A position sensor lies exposed on top of an actuator, and this cover has to keep water and knocks off it and its lead. Measure from the rod's axis outward and from the flat deck upward. The sensor is 8 mm across, has its axis 6 mm above the deck and points outward, from a turret wall at 28 mm to 48 mm. Its lead then turns down into a duct whose mouth, 9 mm wide, runs from 60 to 84 mm. A rubber grommet round the sensor, at 28.5 to 32.5 mm, is 15 mm wide and 12.8 mm high, with a bore of 7.6 mm, before it is squeezed. M3 threads are ready in the deck at 76 mm, 20.5 mm to each side. Nothing else stands within 103 mm, or 38 mm to each side, but the deck is flat for only about 23 mm each way. The turret is 20 mm high. 120 a year are needed.

The cover follows the sensor and its lead: a 44 mm round at 51 mm from the rod, a 32 mm round at 72 mm, and straight sides between them. It ends at 88 mm, so its rim lands on the deck beyond the duct's mouth, on a film of sealant.

It is milled from aluminium plate, hollow side first, with walls of 2.5 mm. The hollow is 12 mm high, which leaves 2 mm above the sensor, and the roof is 4 mm thick.

Towards the turret the wall opens in a notch 14 mm wide and 12 mm high. That is smaller than the grommet, so screwing the cover down squeezes the rubber round the sensor: at each side it goes from 3.7 to 3 mm, about a fifth.

Two ears, 3 mm thick, reach out to the M3 holes, so the screws stay outside the sealed space.

CAD program (FreeCAD, mm):

```python
"""Lobe cover. Its rim lies on the deck at z = 0, and outward from the rod is -x.

The origin is the middle of the 44 mm round, 51 mm from the rod's axis; LOBE and LOBE_SCREWS count x from that axis.
"""

import math
import FreeCAD as App
import Part
from FreeCAD import Vector

CLEARANCE = {2: 2.4, 2.5: 2.9, 3: 3.4, 4: 4.5, 5: 5.5, 6: 6.6, 8: 9}  # ISO 273, medium
LOBE = ((-51, 44), (-72, 32))  # centre and diameter of its two rounds
LOBE_H = 16
LOBE_NOTCH = (14, 12)  # width and height; the sensor passes through it in a grommet
LOBE_SCREWS = [(-76, -20.5), (-76, 20.5)]


def slot(start, end, width):
    way = (end - start).normalize()
    along = way * (width / 2)
    side = Vector(-way.y, way.x, 0) * (width / 2)
    return Part.Face(Part.Wire([
        Part.LineSegment(start - side, end - side).toShape(),
        Part.Arc(end - side, end + along, end + side).toShape(),
        Part.LineSegment(end + side, start + side).toShape(),
        Part.Arc(start + side, start - along, start - side).toShape(),
    ]))


def lobe_outline(inset):
    (x0, d0), (x1, d1) = LOBE
    r0, r1 = d0 / 2 - inset, d1 / 2 - inset
    lean = math.asin((r0 - r1) / (x0 - x1))
    upper = [Vector(x - x0 - r * math.sin(lean), r * math.cos(lean), 0) for x, r in ((x0, r0), (x1, r1))]
    lower = [Vector(p.x, -p.y, 0) for p in upper]
    return Part.Face(Part.Wire([
        Part.Arc(lower[0], Vector(r0, 0, 0), upper[0]).toShape(),
        Part.LineSegment(upper[0], upper[1]).toShape(),
        Part.Arc(upper[1], Vector(x1 - x0 - r1, 0, 0), lower[1]).toShape(),
        Part.LineSegment(lower[1], lower[0]).toShape(),
    ]))


ears = [Vector(x - LOBE[0][0], y, 0) for x, y in LOBE_SCREWS]

part = lobe_outline(0).extrude(Vector(0, 0, LOBE_H))
part = part.makeChamfer(1.5, [e for e in part.Edges if e.CenterOfMass.z > LOBE_H - 0.01])
part = part.fuse(slot(*ears, 8).extrude(Vector(0, 0, 3))).removeSplitter()

# hollow over the sensor and its lead, and the notch towards the turret
hollow = lobe_outline(2.5).extrude(Vector(0, 0, LOBE_NOTCH[1]))
notch = Part.makeBox(30, LOBE_NOTCH[0], LOBE_NOTCH[1], Vector(0, -LOBE_NOTCH[0] / 2, 0))
part = part.cut(hollow.fuse(notch).removeSplitter())

for ear in ears:
    part = part.cut(Part.makeCylinder(CLEARANCE[3] / 2, 3, ear))

result = part.removeSplitter()
Part.show(result)
```
